Between two parallel links of a toy sits a battery case with its cells, some 40 g, and this bridge holds one end of it there while the links swing once a second. The datum is the point midway between the links' two loops, on the links' centre line, with x along the links and z toward the case. The links' inner faces are at y = ±18; each loop opens 16.6 mm along x and 2 mm across, just inside that face, and runs from z = 3.3 to −3.3. The case is 26 mm wide, its underside lies at z = 8.8, and a 2.2 × 6.5 mm thread-forming screw comes down through its 2 mm flange at x = 17. Its other end rests on a second crossbar between the links, which hooks over it near x = −35. A child fits the bridge without tools and can take it off again. It is an indoor toy made 100,000 times a year.

The load is small, so fit and tool-free assembly set the shape. It is an ABS plate, 1.5 mm thick, lying on both loops with a lip turned down into each. Four small crush ribs on a lip take out the rattle. One edge of the lip is a prong, 1.3 mm wide behind a 1 mm slit, whose barb clicks under the loop. Notches in the plate let the mould reach the backs of the barbs, so no slide is needed.

The case lies on three ribs that end at z = 8.8. Two side walls stand 26.4 mm apart, which leaves 0.2 mm on each side, and reach 5 mm up the case.

At x = 17 a boss runs through the plate, down to z = 1.5. Its pilot is 6.1 mm deep, enough for the 4.5 mm of screw that comes through the flange.

CAD program (CadQuery, mm):

```python
"""Carrier. Holds the battery case between two walls, on three ribs and a screw boss; origin midway between its lips."""

import math
import cadquery as cq

WALL = 1.5
RIB = 1.2
RIB_DRAFT = 0.6
LEAD_IN = 0.3
GRIP = 0.09  # push fits, on the diameter
CRUSH_D = 1  # round ribs that take the rattle out of a fit
GRIP_L = 2.8  # straight land of a large push fit; the rest of it is drafted
CATCH, CATCH_RAMP, SLIT = 0.3, 0.2, 1  # snaps: how far a barb overlaps, the rise of its back (it pulls out by hand), the gap it bends into
POST_D = 4.8
PILOT = 1.75
LINK_W = 9.6
REAR_LINK_Y = 18
CHANNEL_W = LINK_W - 2 * WALL
LIP_T, PRONG_W = 2, 1.3  # lips in the loops on the links, each with a snap prong
CARRIER_AT, REAR_LOOP_L = 54, 16.6
CASE_Z = 8.8  # its underside over the links' centre line
CASE_HOLES = 71
CASE_W = 26


def tan(degrees):
    return math.tan(math.radians(degrees))


def rib(length, width, root, tip, at=((0, 0),)):
    """Drafted ribs, with these sizes at their root; they narrow toward the tip."""
    return (
        cq.Workplane("XY", origin=(0, 0, root))
        .pushPoints(list(at))
        .rect(length, width)
        .extrude(tip - root, taper=RIB_DRAFT)
    )


def boss(d, root, tip, x=0):
    """A drafted boss or cored hole, d across at its root."""
    return cq.Workplane("XY", origin=(x, 0, root)).circle(d / 2).extrude(tip - root, taper=RIB_DRAFT)


def pin(d, root, tip):
    """A straight pin that hangs from its root, with a lead-in at its tip."""
    return (
        cq.Workplane("XZ")
        .polyline([(0, root), (d / 2, root), (d / 2, tip + LEAD_IN), (d / 2 - 0.8 * LEAD_IN, tip), (0, tip)])
        .close()
        .revolve(360, (0, 0, 0), (0, 1, 0))
    )


def prong_windows(lip_w, link_y):
    """Notches in a bridge's plate, through which the mould reaches the backs of the barbs."""
    bottom, top = -CHANNEL_W / 2 - CATCH_RAMP - 0.1, LINK_W / 2
    spread = 2 * (top - bottom) * tan(RIB_DRAFT)
    places = [(lip_w / 2 + 0.9, side * (link_y - 0.1)) for side in (-1, 1)]
    return rib(2 + spread, 2 * LIP_T + 0.1 + spread, top, bottom, places)


def bridge(width, lip_w, link_y):
    """A plate that lies on the loops of two links, with a lip turned down into each; one edge of a lip is a prong that clicks under its loop."""
    edge, catch, tip = lip_w / 2 - 0.1, -CHANNEL_W / 2 - 0.05, -LINK_W / 2 - 0.3
    crest, solid_w = lip_w / 2 + CATCH + 0.05, 2 * edge - PRONG_W - SLIT
    root = edge - (CHANNEL_W / 2 - catch) * tan(RIB_DRAFT)
    lip = (
        cq.Workplane("XZ")
        .polyline([
            (edge - PRONG_W - 0.08, CHANNEL_W / 2),
            (edge - PRONG_W, tip),
            (edge - LEAD_IN, tip),
            (crest, catch - 2 * CATCH_RAMP),
            (crest, catch - CATCH_RAMP),
            (edge, catch),
            (root, CHANNEL_W / 2),
        ])
        .close()
        .extrude(LIP_T, both=True)
        .intersect(rib(2 * lip_w, LIP_T - 0.2, CHANNEL_W / 2, tip))
    )
    solid_x = solid_w / 2 - edge
    lip = lip.union(rib(solid_w, LIP_T - 0.2, CHANNEL_W / 2, -CHANNEL_W / 2, [(solid_x, 0)]))
    crush = pin(CRUSH_D, CHANNEL_W / 2 + 0.3, CHANNEL_W / 2 - GRIP_L)
    for i in (-1, 1):
        for j in (-1, 1):
            x = solid_x + i * (solid_w / 2 - CRUSH_D)
            lip = lip.union(crush.translate((x, j * (LIP_T + GRIP - CRUSH_D) / 2, 0)))

    plate = (
        cq.Workplane("XY", origin=(0, 0, CHANNEL_W / 2))
        .rect(width, 2 * link_y)
        .extrude(WALL)
        .edges("|Z")
        .fillet(1)
        .cut(prong_windows(lip_w, link_y))
    )
    for side in (-1, 1):
        plate = plate.union(lip.translate((0, side * (link_y - LIP_T / 2), 0)))
    return plate


width, top, screw_x, guide_y = REAR_LOOP_L + 2, LINK_W / 2, CASE_HOLES - CARRIER_AT, CASE_W / 2 + 0.2 + WALL / 2
floor = (
    cq.Workplane("XY", origin=(0, 0, CHANNEL_W / 2))
    .rect(screw_x + 4.5, 2 * guide_y + WALL + 0.4, centered=(False, True))
    .extrude(WALL)
    .edges("|Z and >X")
    .fillet(1.5)
)
carrier = (
    bridge(width, REAR_LOOP_L, REAR_LINK_Y)
    .union(floor)
    .union(rib(width + 1.6, WALL, top, CASE_Z + 5, [(1, -guide_y), (1, guide_y)]))
    .union(rib(RIB, 2 * guide_y, top, CASE_Z, [(-4.6, 0), (6, 0)]))
    .union(rib(RIB, 20, top, CASE_Z, [(screw_x, 0)]))
    .union(boss(POST_D, top, CASE_Z, screw_x))
    .union(boss(POST_D, top, 1.5, screw_x))
    .cut(boss(PILOT + 0.05, CASE_Z, 2.7, screw_x))
)

result = carrier
```
